- Drives two wheel gears at once, one on each side of it, at 3.5 to 1.
- Wheel gears: acetal, 42 teeth, module 0.5, 20° pressure angle, 13.75 mm from the motor's axis.
- Along the axis, from the motor's mounting face: a bracket fills 0 to 2 mm, the wheel gears' teeth 5.2 to 8 mm.
- Motor shaft: 2 mm, ends at 7.5 mm, with a flat 0.6 mm off its centre from 2.2 mm outward.
- 5.1 mN m peak, 10,300 rpm, reversing under braking. Runs dry.
- Must come off the shaft for a motor change.
- Two a year.

3.5 to 1 on 42 teeth gives 12 teeth. A 20° gear this small is undercut unless its profile is shifted by about 0.3 modules, so I shift it by 0.4. That moves the centres from 13.5 to 13.7 mm, and the remaining 0.05 mm is running clearance.

Peak force is 5.1 / 3 = 1.7 N, shared by two meshes, so tooth strength is no issue. Brass C360 turns and hobs cleanly and runs well dry against acetal.

The teeth are 2.7 mm wide and sit at the outer end of a 2.8 mm hub, which bridges the space from the bracket to the wheel gears. The hub's 5.2 mm diameter is practically the root diameter, so the hob runs out over it. An M1.6 cross hole takes a set screw onto the shaft's flat, which holds in both directions and lets go for service.

The model, in CadQuery:

```python
"""Pinion. z = 0 is the hub's inner end, 2.2 mm out from the motor's mounting face, and z runs outward."""

import math
import cadquery as cq

M1_6 = 1.6
EDGE = 0.2  # broken edge of small turned pieces
MODULE, PRESSURE_ANGLE, THINNING = 0.5, 20, 0.03
PINION_TEETH = 12
PINION_SHIFT = 0.4
SHAFT_D = 2.0
PINION_HUB_D = 5.2
PINION_HUB_L = 2.8
PINION_W = 2.7
SET_SCREW_Z = 1.4


def polar(r, degrees):
    return r * math.cos(math.radians(degrees)), r * math.sin(math.radians(degrees))


def tip_d(teeth, shift=0.0):
    return MODULE * (teeth + 2 + 2 * shift)


def gear_outline(teeth, shift=0.0, z=0.0):
    """Involute spur teeth, the first one on +x."""
    alpha, pitch_r = math.radians(PRESSURE_ANGLE), MODULE * teeth / 2
    base_r, tip_r = pitch_r * math.cos(alpha), tip_d(teeth, shift) / 2
    root_r = tip_r - 2.25 * MODULE
    thickness = MODULE * (math.pi / 2 + 2 * shift * math.tan(alpha)) - THINNING

    def half_angle(r):
        roll = math.acos(min(base_r / r, 1))
        return math.degrees(thickness / 2 / pitch_r + math.tan(alpha) - alpha - math.tan(roll) + roll)

    radii = [root_r + (tip_r - root_r) * k / 5 for k in range(6)]
    step = 360 / teeth
    outline = cq.Workplane("XY", origin=(0, 0, z)).moveTo(*polar(root_r, -half_angle(root_r)))
    for k in range(teeth):
        rising = [polar(r, k * step - half_angle(r)) for r in radii]
        falling = [polar(r, k * step + half_angle(r)) for r in reversed(radii)]
        outline = (
            outline.spline(rising[1:], includeCurrent=True)
            .threePointArc(polar(tip_r, k * step), falling[0])
            .spline(falling[1:], includeCurrent=True)
            .threePointArc(polar(root_r, (k + 0.5) * step), polar(root_r, (k + 1) * step - half_angle(root_r)))
        )
    return outline.close()


teeth = PINION_TEETH
shift = PINION_SHIFT

set_screw_hole = (
    cq.Workplane("XZ", origin=(0, 0, SET_SCREW_Z))
    .circle(M1_6 / 2)
    .extrude(-PINION_HUB_D)
)

gear = (
    cq.Workplane("XY")
    .circle(PINION_HUB_D / 2)
    .extrude(PINION_HUB_L)
    .union(gear_outline(teeth, shift, PINION_HUB_L).extrude(PINION_W))
    .faces("<Z")
    .workplane(origin=(0, 0, 0))
    .cskHole(SHAFT_D, SHAFT_D + 2 * EDGE, 90)
    .cut(set_screw_hole)
)

result = gear
```
